Please design the panel that closes the operator's end of our welding cart and carries the controls. Take y from the cart's centre line and z from the floor.

It screws to two corner posts with M5 threads at y ±367.5, z 355.5 and 861.5. The posts are welded, so allow about 0.8 mm of error each way. The cart's floor plate ends at z 255, the table starts at z 962, and the cart is 889 wide.

A tablet shelf hangs on two M6 screws at y -270 and -30, z 801. A button station takes two 2.9 mm tapping screws from inside, at (-327, 878) and (-260, 836). Their leads pass in grommets for 24 mm holes in 3 mm sheet, at (-299, 849) and (-105, 851).

A 400 W cooler stands 110 mm behind, at y 0 to 260 and z 255 to 585, and blows this way. Dusty workshop, 150 a year.

Everything here is a hole in a flat face, so the panel is one laser-cut blank of S235, powder coated, with no bends. The grommets ask for 3 mm sheet, and that also carries a tablet and a hand on the stop button.

The blank is 820 x 697 mm, from z 260 to 957, inside the posts' outer edges. It ends 5 mm short of the floor plate and of the table, which clears the frame's 0.8 mm of error. A blank that started at z 305 and was notched from z 889 upward would leave a strip 50 mm high open above the floor plate and one of 73 mm under the table, and either lets in a hand or an offcut.

The post holes are 6.6 mm for M5 screws, which gives the 0.8 mm of float that a welded frame needs. The shelf's holes are 6.6 mm for M6, and the station's are 3.4 mm.

In front of the cooler are ten slots of 220 x 10 mm, 22 mm apart from z 301 to 499, centred on y 130 like the cooler itself. They open about 10 x 2,180 = 21,800 mm². With the end closed above and below, the cooler's air has only these slots to leave by, and five would open half as much. Narrow slots keep hands and larger offcuts out, and the 12 mm bars between them keep the sheet stiff.

The model, in build123d:

```python
"""Control panel."""

from functools import cache
from types import SimpleNamespace as Sizes
from build123d import *

CLEAR = {3: 3.4, 4: 4.5, 5: 5.5, 6: 6.6, 8: 9, 10: 11}
FLIP = Rot(180, 0, 0)
CUT = Mode.SUBTRACT


def frame(origin, z, x):
    return Location(Plane(origin, x_dir=x, z_dir=z))


def flipped(places):
    return [p * FLIP for p in places]


LENGTH, WIDTH = 1490, 889
PLATE = 15  # floor and top
GROUND, TABLE = 240, 977  # underside of the floor, face of the top
DECK, CEILING = GROUND + PLATE, TABLE - PLATE
MIDDLE = (DECK + CEILING) / 2
POST = Sizes(leg=105, t=5, bend=6, toe=28, gap=4, screw_in=77, screw_z=253)
PANEL = Sizes(w=820, t=3, low=260, high=957, side_t=2, screw_hole=6.6, lead_hole=24)  # 5 short of floor plate and table
EXHAUST = Sizes(y=130, z=301, slot=(220, 10), pitch=22, count=10)  # in the control panel, opposite the cooler
SHELF = Sizes(y=-150, z=761, w=390, out=102, h=65, t=2, screw_y=120, screw_z=40)
TABLET = Sizes(y=-105, w=290, t=92, h=174, back=7, frame=16, corner=22, screen=(236, 132), shell=226, grip=46, grip_x=58, grip_z=(22, 157))
STATION = Sizes(y=-299, z=849, low=-20, foot=(92, 36, 56), nose=(80, 28, 106), shoulder=18, brow=(26, 12), corner=8, edge=4, wall=3, button_y=17, button=22.3, head=28,
                screws=[(-28, 29), (39, -13)])
X, Y, Z = Vector(1, 0, 0), Vector(0, 1, 0), Vector(0, 0, 1)


def corners(points):
    """The corners of an outline; a third number chamfers its corner."""
    out = []
    for k, (a, b, *chamfered) in enumerate(points):
        if not chamfered:
            out.append((a, b))
            continue
        for other in (points[k - 1], points[(k + 1) % len(points)]):
            way = Vector(other[0] - a, other[1] - b).normalized() * chamfered[0]
            out.append((a + way.X, b + way.Y))
    return out


def half_section(points):
    """The sketch of a turned piece, from (radius, z) corners."""
    with BuildSketch(Plane.XZ) as sketch:
        Polygon(*corners(points), align=None)
    return sketch.sketch


def ring_section(inner, outer, z0, z1, edge=0):
    cut = (edge,) if edge else ()
    return [(inner / 2, z0, *cut), (outer / 2, z0, *cut), (outer / 2, z1, *cut), (inner / 2, z1, *cut)]


@cache
def turned(*points):
    with BuildPart() as piece:
        revolve(half_section(points))
    return piece.part


def cut_at(places, tool):
    add([p * tool for p in places], mode=CUT)


def drilled(places, d, depth):
    """Plain holes, down each place's -z."""
    cut_at(places, turned(*ring_section(0, d, -depth, 0)))


AT_SHELF = Pos(LENGTH + PANEL.t + SHELF.out / 2, SHELF.y, SHELF.z)
AT_STATION = frame((LENGTH + PANEL.t, STATION.y, STATION.z), X, Y)


def panel_screws(x, way):
    return [frame((x, side * (WIDTH / 2 - POST.screw_in), MIDDLE + up * POST.screw_z), way, Z) for side in (-1, 1) for up in (-1, 1)]


def shelf_screws(out):
    return [frame((out - SHELF.out / 2, side * SHELF.screw_y, SHELF.screw_z), X, Z) for side in (-1, 1)]


def station_screws(z):
    return flipped([Pos(x, y, z) for x, y in STATION.screws])


def end_panel():
    p = PANEL
    with BuildSketch(Plane.YZ) as sketch:
        with Locations((0, (p.low + p.high) / 2)):
            RectangleRounded(p.w, p.high - p.low, 5)
    return sketch.sketch


TABLET_LEAD = (TABLET.y, SHELF.z + SHELF.h + 25)

t, here = PANEL.t, Pos(-LENGTH, 0, 0)
with BuildPart() as panel:
    extrude(end_panel(), t)
    drilled(panel_screws(t, X), PANEL.screw_hole, t)
    drilled([here * AT_SHELF * p for p in shelf_screws(0)], CLEAR[6], t)
    drilled([here * AT_STATION * p for p in station_screws(-t)], CLEAR[3], t)
    drilled([here * AT_STATION, frame((t, *TABLET_LEAD), X, Z)], PANEL.lead_hole, t)
    with BuildSketch(Plane.YZ):
        with Locations(*[(EXHAUST.y, EXHAUST.z + k * EXHAUST.pitch) for k in range(EXHAUST.count)]):
            SlotOverall(*EXHAUST.slot)
    extrude(amount=t, mode=CUT)

result = panel.part
```
